- Outer skin of the right half of a padded hip belt that carries an arm support; 300 a year.
- Its outer face follows the hip. Corners of the course, in mm right and forward of the body's centre: (76, 119), (125, 108), (167, 48), (167, -52), (124, -94), (66, -111.5), (-5, -111.5). The five bends between have radii of 70, 90, 34, 60 and 100.
- A foot stud comes through at 20 behind centre, 4 above the belt's mid-height. A 12 mm spacer on it must bear on metal beneath the cover; a 20 mm washer lies outside.
- A 50 mm waist strap leaves over the front end at mid-height.
- Behind the hip, a 50 mm tab at mid-height takes the strap that joins the belt's halves. Two 30 mm harness straps pull up near the top edge: one 12 ahead of centre and 51 above mid-height, one 70 behind and 46 above.
- A 9 mm edge tape is sewn round it, but for 51 mm in the middle of the rear end.
- About 40 N stands on the stud.
- Room: 130 high. Sweat, rain, dust.

The cover must wrap the hip, protect the padding and stay out of the stud's clamped joint. I cut it by laser from 1 mm cloth as one flat blank, about 407 long, so no seam crosses the hip.

It is 118 high along the side and back, where the stud and straps load it. Toward the front it tapers to 70, which still takes the 50 mm strap. The ends have 24 mm corners, so the edge tape can follow them.

The stud's hole is 12.4 across. The 12 mm spacer passes through it and bears on metal, so the joint cannot loosen as cloth settles. The 20 mm washer still overlaps the cloth by 3.8 mm all round and nips it. The hole lies on the flat between the 90 and 34 mm bends, so the washer sits square.

The model, in FreeCAD:

```python
"""Right belt cover. The origin is on the inner face of its front end, at the belt's mid-height; x runs along the first flat toward the hip, y points down and z outward."""

import math
import FreeCAD as App
import Part
from FreeCAD import Vector

PLAY = 0.2  # all round the spacer, in the stud's hole
FOOT_BACK, FOOT_UP = 20, 63
FOOT_BOLT = 6
CLOTH_T = 1
ZONE_OVER, LOFT_STEP = 0.2, 10
BELT_H, BELT_SIDE, BELT_CORNER = 118, 167, 24
BELT_FLANK = [(76, -119), (125, -108, 70), (BELT_SIDE, -48, 90), (BELT_SIDE, 52, 34), (124, 94, 60)]  # across, back, radius
BELT_PLAN = [*BELT_FLANK, (66, 111.5, 100), (-5, 111.5)]
BELT_TAPER = [(30, 40), (48, 59)]  # above and below the middle, at the first two way points
WASHER = {6: (6.4, 12, 1.6)}  # ISO 7089
SIDE_RUN = 2

Y_AXIS = Vector(0, 1, 0)

halves = BELT_TAPER + [(BELT_H / 2, BELT_H / 2)] * (len(BELT_PLAN) - len(BELT_TAPER))
pairs = list(zip(BELT_PLAN, BELT_PLAN[1:]))
lengths = [math.hypot(b[0] - a[0], b[1] - a[1]) for a, b in pairs]
headings = [math.atan2(b[1] - a[1], b[0] - a[0]) for a, b in pairs]
angles = [b - a for a, b in zip(headings, headings[1:])]
# from each way point to where its bend meets the flats
tangents = [0] + [p[2] * math.tan(angle / 2) for p, angle in zip(BELT_PLAN[1:], angles)] + [0]


def reach(run, along):
    """The cover's reach above and below the middle, at a place on a run."""
    share = along / lengths[run]
    return tuple(a + (b - a) * share for a, b in zip(halves[run], halves[run + 1]))


def flat(run):
    """The flat part of a run, with its start at the origin."""
    start, stop = tangents[run], lengths[run] - tangents[run + 1]
    length = stop - start
    (up, down), (far_up, far_down) = reach(run, start), reach(run, stop)
    outline = Part.makePolygon([
        Vector(0, -up, 0), Vector(length, -far_up, 0),
        Vector(length, far_down, 0), Vector(0, down, 0), Vector(0, -up, 0),
    ])
    plate = Part.Face(outline).extrude(Vector(0, 0, CLOTH_T))
    if run in (0, len(lengths) - 1):
        end = 0 if run == 0 else length
        corners = [e for e in plate.Edges
                   if abs(e.CenterOfMass.x - end) < 1e-4 and abs(e.CenterOfMass.z - CLOTH_T / 2) < 1e-4]
        plate = plate.makeFillet(BELT_CORNER, corners)
    if run == SIDE_RUN:
        spot = Vector(FOOT_BACK - BELT_FLANK[SIDE_RUN][1] - start, -(FOOT_UP - BELT_H / 2), -1)
        plate = plate.cut(Part.makeCylinder((WASHER[FOOT_BOLT][1] + 2 * PLAY) / 2, CLOTH_T + 2, spot))
    return plate, length


def turned(radius, degrees):
    """A turn about the axis of a bend that starts at the origin."""
    return App.Placement(Vector(0, 0, 0), App.Rotation(Y_AXIS, degrees), Vector(0, 0, -radius))


def section(up, down, turn):
    corners = [Vector(0, -up, 0), Vector(0, down, 0), Vector(0, down, CLOTH_T), Vector(0, -up, CLOTH_T)]
    corners = [turn.multVec(p) for p in corners]
    return Part.makePolygon(corners + corners[:1])


def bent(k, radius, degrees):
    """The bend at a way point, with its start at the origin."""
    first = reach(k - 1, lengths[k - 1] - tangents[k])
    last = reach(k, tangents[k])
    if first == last:
        return Part.Face(section(*first, App.Placement())).revolve(Vector(0, 0, -radius), Y_AXIS, degrees)

    # a straight lower edge is lofted a little over, then trimmed flat
    over = ZONE_OVER if first[1] == last[1] else 0
    steps = max(3, math.ceil(degrees / LOFT_STEP))
    sections = []
    for i in range(steps + 1):
        share = i / steps
        up, down = (a + (b - a) * share for a, b in zip(first, last))
        sections.append(section(up, down + over, turned(radius, degrees * share)))
    bend = Part.makeLoft(sections, True, False, False, 8)
    if over:
        size = radius + CLOTH_T + 2
        bend = bend.cut(Part.makeBox(size, 2, size, Vector(-1, first[1], -radius - 1)))
    return bend


place = App.Placement()
zones = []
for run in range(len(lengths)):
    plate, length = flat(run)
    zones.append(plate.transformed(place.toMatrix()))
    if run < len(angles):
        place = place * App.Placement(Vector(length, 0, 0), App.Rotation())
        radius, degrees = BELT_PLAN[run + 1][2] - CLOTH_T, math.degrees(angles[run])
        zones.append(bent(run + 1, radius, degrees).transformed(place.toMatrix()))
        place = place * turned(radius, degrees)

result = zones[0].multiFuse(zones[1:]).removeSplitter()
Part.show(result)
```
